Two doors close the lower front of an analyzer's cabinet, one hung at the left and one at the right, 1,000 doors a year. From its vertical pivot axis, each has 12 mm to the cabinet's outer edge and 787 mm to the middle; the frame leg's face lies 13 mm behind the axis. It turns on 6 mm pins between a bush at height 95 mm and a plate at 686 mm, less a 1.6 mm washer. A magnet meets the door's inner face 7.5 mm in front of the axis. The door opens 117°, and needs M5 places for a stay 300 mm and an earth wire 140 mm from the axis. Detergent may drip on it.

One door should serve both sides, so its top and bottom are alike and it is simply turned over. It is a tray of 1.5 mm DC01 steel, cut by laser, bent and powder coated: 793 mm wide, 589 mm high and 17 mm deep, about 6 kg.

Flanges along the top, bottom and closing edge stiffen the sheet. The top and bottom ones also carry the 6.3 mm pivot holes, 8 mm from the edge and 9 mm behind the face, and 5.5 mm holes for stay and earth wire. The hinge edge stays plain, and the leg sets its 8 mm to the pivot holes. At 10 mm, the rear corners of the top and bottom flanges would pass the leg with only 0.2 mm to spare as the door opens. The front of the hinge edge would have nothing to spare: it would lie 13.45 mm from the axis, and touch the leg at 117°. With the coating and 0.15 mm of play on the pins, both would scrape. At 8 mm, edge and corners clear the leg by at least 0.9 mm, less coating and play. The shut door leaves a gap of 4 mm to the cabinet's outer edge.

At the closing edge the long flanges stop 4 mm short, so that the side flange can be bent without touching them.

The coating insulates, and it also covers the place of the earth wire. So round the earth hole in use, the inside of the flange is ground bare, 12 mm across, before the terminal is screwed on with a toothed washer; varnish over the finished joint keeps detergent off the steel. This is done when the door is fitted, as only then is it known which way up it hangs; the other earth hole keeps its coating.

The part in FreeCAD (millimetres):

```python
"""Analyzer door."""

import FreeCAD as App
import Part
from FreeCAD import Vector

LEFT = -1598
SKIN = 1.5
DOOR_LOW = 95
DOOR_TOP = 684
DOOR_DEEP = 17
DOOR_GAP = 2
HINGE_GAP = 4  # wider, so that the hinge edge clears the leg as the door opens
DOOR_PIVOT = 8
CLEAR = {2: 2.4, 2.5: 2.9, 3: 3.4, 4: 4.5, 5: 5.5, 6: 6.6, 8: 9}


def block(x0, x1, y0, y1, z0, z1):
    return Part.makeBox(x1 - x0, y1 - y0, z1 - z0, Vector(x0, y0, z0))


def rounds(d, a0, a1, at):
    return [Part.makeCylinder(d / 2, a1 - a0, Vector(x, y, a0)) for x, y in at]


def tray_block(x0, x1, y0, y1, z0, z1, r):
    """A block with both long edges of its y0 face rounded."""
    shape = block(x0, x1, y0, y1, z0, z1)
    edges = [e for e in shape.Edges
             if abs(e.CenterOfMass.y - y0) < 1e-4 and e.BoundBox.XLength > (x1 - x0) / 2]
    return shape.makeFillet(r, edges)


def lip_block(x0, x1, y0, y1, z0, z1, r):
    """A block with its upright edge at x1, y0 rounded."""
    shape = block(x0, x1, y0, y1, z0, z1)
    edges = [e for e in shape.Edges
             if abs(e.CenterOfMass.x - x1) < 1e-4 and abs(e.CenterOfMass.y - y0) < 1e-4]
    return shape.makeFillet(r, edges)


FRAME_HALF = -LEFT / 2
ANALYZER_DOOR = FRAME_HALF - HINGE_GAP - DOOR_GAP
PIVOT_DEEP = 9
DOOR_EARTH = 148  # round the hole in use, the flange is ground bare inside, 12 across
DOOR_STAY = 308


def make_door(wide):
    """A tray about its middle, so that it hangs either way round; its face is y = 0."""
    x, z, relief = wide / 2, (DOOR_TOP - DOOR_LOW) / 2, 2 * SKIN + 1

    # face with the top and bottom flanges, which stop short of the side flange
    tray = tray_block(-x, x - relief, 0, DOOR_DEEP, -z, z, 2 * SKIN)
    tray = tray.cut(tray_block(-x, x - relief, SKIN, DOOR_DEEP, SKIN - z, z - SKIN, SKIN))
    holes = rounds(6.3, -z, z, [(DOOR_PIVOT - x, PIVOT_DEEP)])
    holes += rounds(CLEAR[5], -z, z, [(DOOR_STAY - x, PIVOT_DEEP), (DOOR_EARTH - x, PIVOT_DEEP)])
    for hole in holes:
        tray = tray.cut(hole)

    # side flange
    lip = lip_block(x - relief - 1, x, 0, DOOR_DEEP, relief - z, z - relief, 2 * SKIN)
    lip = lip.cut(lip_block(x - relief - 1, x - SKIN, SKIN, DOOR_DEEP, relief - z, z - relief, SKIN))
    return tray.fuse(lip).removeSplitter()


result = make_door(ANALYZER_DOOR)
Part.show(result)
```
